The broad half of a games table's L-shaped leg. Datum: its outer toe, x toward the table's middle, y up.
- It stands flat against the inner face of a long apron, which covers y = 530 to 613. The apron has 6.5 mm holes at x = 120 and 152, y = 555.5.
- The pool bed's underside is at y = 582 and can serve as a stop.
- An end apron and a ball trough occupy x = 20 to 75.5 above y = 530.
- A second board, 9 mm thick, joins it at a right angle along the outer edge. Its edge starts 5 mm behind this panel's outer face.
- A foot cap takes a toe up to 44.3 mm wide and 10.2 mm thick.
- Load: 225 N upward at the foot.
- 40,000 a year of this hand, for dry rooms.

The foot must stand at x = 0 while the head stays clear of the trough, so the leg leans: its outer edge runs back 9.5 degrees and reaches x = 97 at the top. I rout it from 9 mm MDF, which is cheap and fits the cap, and paint it.

The toe is 43 mm wide and the leg widens to 60 mm at the apron's lower edge. There 225 N acts about 97 mm off the leg's middle, so 22 Nm on a 9 x 60 mm section gives about 4 MPa. Above that, the head broadens inward to x = 170 to take both 6.5 mm bolt holes. An 8 mm radius eases the inner corner below it. The head ends at y = 582, against the bed.

A rebate 9 mm wide and 4 mm deep along the outer edge seats the second board and gives its glue two faces. The bolts are only 32 mm apart, so the joint needs a load test.

CAD program (OpenSCAD, mm):

```openscad
// Left leg panel. The broad half of a leg, origin at its outer toe; hand is 1 or -1. With hand 1, as here, the table's middle lies toward -x, so the brief's x = 120 is -120 here. The face on the apron is at z = 0. The rebate takes the second board.

$fn = 96;
eps = 0.01;

PANEL = 9;
BASE_Z = 532;
WALL = 2;
BED_Z = 584;
FOOT_X = 365;
SPLAY = 9.5;
LEG_FOOT = 43;
LEG_WIDE = 60;
LEG_TOP = BED_Z;  // the head bears under the bed
LEG_HEAD_X = 195;
REBATE = 4;
LEG_BOLT_X = [213, 245];
LEG_BOLT_Z = 557.5;
BOLT_HOLE = 6.5;
WAIST_R = 8;

// x of a leg's outer face, from the table's middle, at height z above the floor.
function leg_edge(z) = FOOT_X - (z - WALL) * tan(SPLAY);

hand = 1;

waist = leg_edge(BASE_Z) - LEG_WIDE;
outline = [
    [FOOT_X, WALL],
    [leg_edge(LEG_TOP), LEG_TOP],
    [LEG_HEAD_X, LEG_TOP],
    [LEG_HEAD_X, BASE_Z + 8],
    [waist, BASE_Z],
    [FOOT_X - LEG_FOOT, WALL]
];

module rebate() {
    translate([0, 0, PANEL - REBATE])
        rotate([0, 0, hand * SPLAY])
            translate([-PANEL, -1.5 * LEG_TOP, 0])
                cube([2 * PANEL, 3 * LEG_TOP, REBATE + eps]);
}

module panel() {
    difference() {
        linear_extrude(PANEL)
            difference() {
                // the waist is the only inner corner, so it alone is rounded
                offset(r = -WAIST_R) offset(delta = WAIST_R)
                    polygon([for (p = outline) [hand * (p[0] - FOOT_X), p[1] - WALL]]);
                for (x = LEG_BOLT_X)
                    translate([hand * (x - FOOT_X), LEG_BOLT_Z - WALL])
                        circle(d = BOLT_HOLE);
            }
        rebate();
    }
}

panel();
```
